Two servo motors stand out of the open side of a robot arm's cast shoulder. They need a cover that keeps out dust and wiping water and comes off for service.

- Rim: flat and oblong, 75 mm outer radius about two centres 142 mm apart, 11 mm wide. The first centre is the datum, x toward the second.
- M4 threads in the rim at (-69.5, 0), (-10, ±69), (40, ±69.5), (90, ±69.5), (140, ±69.5) and (188, ±52).
- A foam gasket, 1.5 mm thick, lies on the rim and should be squeezed to 1 mm. It has 7.2 mm holes round the screws.
- Motors: 80 mm square at x 72, standing 75 mm above the rim; 60 mm square at x 150, standing 57.5 mm. Cables loop round them.
- Screws must be reached with a straight key from outside.
- 100 a year, painted.

The taller motor sets the depth: 88 mm outside, with a 2.8 mm wall, leaves 11 mm above it once the gasket is in. In plan the cover follows the rim, 0.5 mm proud of it.

I mould it in PC-ABS. A vacuum-formed shell would be simpler to tool for 100 a year, but couldn't carry the screw seats. Each of the eleven M4 screws sits at the bottom of a 10 mm groove that opens to the outside. The grooves have 1° of draft and draw with the cover, so the tool needs no slides, and a straight key reaches every head. The floor under the heads is 3.5 mm thick.

Round each hole a foot, 7 mm across and 1 mm high, stands through the gasket and meets the casting. The feet, not the torque, then set the foam's 1 mm, and the plastic isn't bent between the screws. That holds only while the feet aren't crushed, so the screws are tightened to 0.5 N m: about 625 N each, or 29 MPa on a foot's 21 mm². The 3 N m usual for a steel M4 would put some 170 MPa there, and PC-ABS yields at about 55 MPa. The sides lean by about 2°, and a 40 mm radius runs round the top.

CAD program (FreeCAD, mm):

```python
"""Shoulder cover. The origin lies over the rim's first centre, on the squeezed gasket 1 mm above the rim; x runs toward the second centre, z away from the rim."""

import math

import FreeCAD as App
import Part
from FreeCAD import Vector

CLEAR = {3: 3.4, 4: 4.5, 5: 5.5, 6: 6.6, 8: 9, 10: 11, 12: 13.5}
GASKET_GAP = 1
Z_AXIS = Vector(0, 0, 1)


def both_sides(spots):
    return [*spots, *[(x, -y) for x, y in reversed(spots) if y]]


ROOT_LENGTH = 142
ROOT_RADIUS = (78, 75)
SHOULDER_COVER = (88, 40)  # depth, edge radius
SHOULDER_SCREWS = (4, both_sides([(-69.5, 0), (-10, 69), (40, 69.5), (90, 69.5), (140, 69.5), (188, 52)]))  # size, spots
COVER_WALL, WELL_WALL, COVER_SEAT, MOULD_DRAFT = 2.8, 2, 3.5, 1
COVER_GROOVE, GROOVE_RUN = {3: (7.4, 0.9), 4: (10, 1.4)}, 25  # width and corner radius of the groove for a screw
COVER_FOOT = {3: 5.4, 4: 7}


def outline(points):
    """A closed face through (x, z) or, with a rounded corner, (x, z, radius)."""
    corners = [Vector(p[0], 0, p[1]) for p in points]
    ends, arcs = [], []
    for i, point in enumerate(points):
        corner = corners[i]
        if len(point) == 3:
            radius = point[2]
            back = (corners[i - 1] - corner).normalize()
            ahead = (corners[(i + 1) % len(corners)] - corner).normalize()
            half = back.getAngle(ahead) / 2
            start = corner + back * (radius / math.tan(half))
            end = corner + ahead * (radius / math.tan(half))
            middle = corner + (back + ahead).normalize() * (radius / math.sin(half) - radius)
            ends.append((start, end))
            arcs.append([Part.Arc(start, middle, end).toShape()])
        else:
            ends.append((corner, corner))
            arcs.append([])
    edges = []
    for i in range(len(points)):
        edges.append(Part.LineSegment(ends[i - 1][1], ends[i][0]).toShape())
        edges.extend(arcs[i])
    return Part.Face(Part.Wire(edges))


def oblong(points, length):
    """A turned section drawn out along x: two half rounds, length apart."""
    half = outline(points)
    left = half.rotated(Vector(), Z_AXIS, 90)
    right = half.rotated(Vector(), Z_AXIS, -90)
    run = Vector(length, 0, 0)
    body = left.extrude(run).multiFuse([
        right.extrude(run),
        left.revolve(Vector(), Z_AXIS, 180),
        right.translated(run).revolve(run, Z_AXIS, 180),
    ])
    return body.removeSplitter()


def meeting(body, *shapes):
    """The edges of a body along which the skins of these shapes meet."""
    skins = [shape.Shells[0] for shape in shapes]
    edges = []
    for e in body.Edges:
        middle = Part.Vertex(e.valueAt((e.FirstParameter + e.LastParameter) / 2))
        if all(s.distToShape(middle)[0] < 0.01 for s in skins):
            edges.append(e)
    return edges


def screw_well(width, floor, radius, length):
    """The drafted well round a cover's screw, which runs out along x."""
    top = width / 2 + 120 * math.sin(math.radians(MOULD_DRAFT))
    return oblong([(0, floor), (width / 2, floor, radius), (top, floor + 120), (0, floor + 120)], length)


def screwed_shell(outside, inside, screws, outward):
    """A moulded cover on z = 0 whose screws lie in grooves that open to the outside."""
    size, spots = screws
    groove, corner = COVER_GROOVE[size]

    def at_screws(well):
        return [well.rotated(Vector(), Z_AXIS, outward(x, y)).translated(Vector(x, y, 0)) for x, y in spots]

    walls = at_screws(screw_well(groove + 2 * WELL_WALL, -20, corner, GROOVE_RUN))
    room = inside.cut(walls)
    edges = [e for wall in walls for e in meeting(room, inside, wall) if e.CenterOfMass.z > -1.9]
    room = room.makeFillet(corner, edges)

    grooves = at_screws(screw_well(groove, COVER_SEAT, corner, GROOVE_RUN))
    cover = outside.cut([room, *grooves])

    r, bore = COVER_FOOT[size] / 2, CLEAR[size] / 2
    feet = [Part.makeCone(r - 0.05, r, GASKET_GAP, Vector(x, y, -GASKET_GAP)) for x, y in spots]
    holes = [Part.makeCylinder(bore, COVER_SEAT + GASKET_GAP, Vector(x, y, -GASKET_GAP)) for x, y in spots]
    return cover.multiFuse(feet).cut(holes).removeSplitter()


def oblong_cover(radius, length, depth, edge, screws):
    top, wall = radius - depth / 30, COVER_WALL
    outside = oblong([(0, 0), (radius, 0), (top, depth, edge), (0, depth)], length)
    inside = oblong([(0, -2), (radius - wall, -2), (top - wall, depth - wall, edge - wall), (0, depth - wall)], length)
    return screwed_shell(outside, inside, screws, lambda x, y: math.degrees(math.atan2(y, x - min(max(x, 0), length))))


result = oblong_cover(ROOT_RADIUS[1] + 0.5, ROOT_LENGTH, *SHOULDER_COVER, SHOULDER_SCREWS)
Part.show(result)
```
